Five backup cells in a robot's base are changed from outside, through a window 58 mm wide and 92 mm high in a flat steel cover. The lid for that window must come off alone, with the cover and all leads left in place. From the window's centre there are M4 threads in the casting behind the cover, 50.5 mm to each side and level with the centre. Four fixed screw heads, Ø5.7, stand on the cover 36 mm to each side and 47 mm above and below. It has to keep dust out. Quantity: 800 a year.

A flat piece will do: 2 mm steel, laser cut and painted, on its own foam gasket.

The body is 64 x 98 mm and laps the window by 3 mm all round. More lap at the sides would run into the fixed screw heads, which begin 33.1 mm from the centre; the lid ends at 32. Two ears, 24 mm high, carry it out to a width of 112 mm and past the threads. Two M4 screws through Ø4.5 holes go through the cover into the casting, so a cell change means two screws and nothing else.

The price is that the top and bottom edges lie 49 mm from the line of the screws, and only the sheet's stiffness presses the foam there. That seal is to be tested.

The part in build123d (millimetres):

```python
"""Battery lid. Comes off alone, so the cells are changed with every lead left in.

The origin is 97 mm below the window's centre, on the face that meets the gasket; y points up and z away from the robot.
"""

import math
from typing import NamedTuple
from build123d import *

PACKING = 0.7
PITCH = {3: 0.5, 4: 0.7, 5: 0.8, 6: 1.0, 8: 1.25, 10: 1.5}
CLEAR = {3: 3.4, 4: 4.5, 5: 5.5, 6: 6.6, 8: 9}
CAP = "ISO4762"
BUTTON = "ISO7380"
CUT = Mode.SUBTRACT
X, Y, Z = Vector(1, 0, 0), Vector(0, 1, 0), Vector(0, 0, 1)


def frame(origin, z, x=X):
    return Location(Plane(origin, x_dir=x, z_dir=z))


def level(z):
    return Pos(0, 0, z)


def grid(xs, ys):
    return tuple((x, y) for k, x in enumerate(xs) for y in (ys[::-1] if k % 2 else ys))


def both(v):
    return (-v, v)


class Bolts(NamedTuple):
    """A set of screws. The threads start at face, whose z points to the heads; these bear grip above it."""

    face: Location
    spots: tuple
    d: int
    grip: float
    length: float
    head: str = CAP

    @property
    def thread(self):
        return math.ceil(self.length - self.grip + 1.5 * PITCH[self.d])

    @property
    def drilled(self):
        return self.thread + 3 * PITCH[self.d]

    def at(self, place):
        return self._replace(face=place * self.face)

    def places(self, z=0):
        return [self.face * Pos(x, y, z) for x, y in self.spots]


REAR_X = -118
SHEET = 2
REAR = frame((REAR_X, 0, 0), -X, -Y)
REAR_SCREW_Y = 50.5
REAR_COVER = (112, 22, 154)
BOARD_Z = 97
CELL_WINDOW, LID_LAP, LID_EAR = (58, 92), 3, 24
LID_BOLTS = Bolts(REAR, grid(both(REAR_SCREW_Y), (BOARD_Z,)), 4, 2 * (SHEET + PACKING), 12, BUTTON)


def rods(places, d, z0, z1, mode=Mode.ADD):
    add([p * Solid.make_cylinder(d / 2, z1 - z0, Plane.XY.offset(z0)) for p in places], mode=mode)


def pad(sketch, z0, z1, place=Pos(), mode=Mode.ADD):
    """Extrudes a sketch from z0 to z1 of place."""
    add([place * level(z0) * Solid.extrude(face, Z * (z1 - z0)) for face in sketch.faces()], mode=mode)


def spots(points, place=Pos()):
    return [place * Pos(x, y) for x, y in points]


def plate(shape, thickness, *holes):
    """A flat piece; holes are (diameter, spots) or a sketch."""
    with BuildPart() as part:
        pad(shape, 0, thickness)
        for hole in holes:
            if isinstance(hole, tuple):
                rods(spots(hole[1]), hole[0], 0, thickness, CUT)
            else:
                pad(hole, 0, thickness, mode=CUT)
    return part.part


def lid_outline():
    with BuildSketch() as sketch:
        with Locations((0, BOARD_Z)):
            Rectangle(CELL_WINDOW[0] + 2 * LID_LAP, CELL_WINDOW[1] + 2 * LID_LAP)
            Rectangle(REAR_COVER[0], LID_EAR)
        fillet(sketch.vertices(), 4)
    return sketch.sketch


result = plate(lid_outline(), SHEET, (CLEAR[4], LID_BOLTS.spots))
```
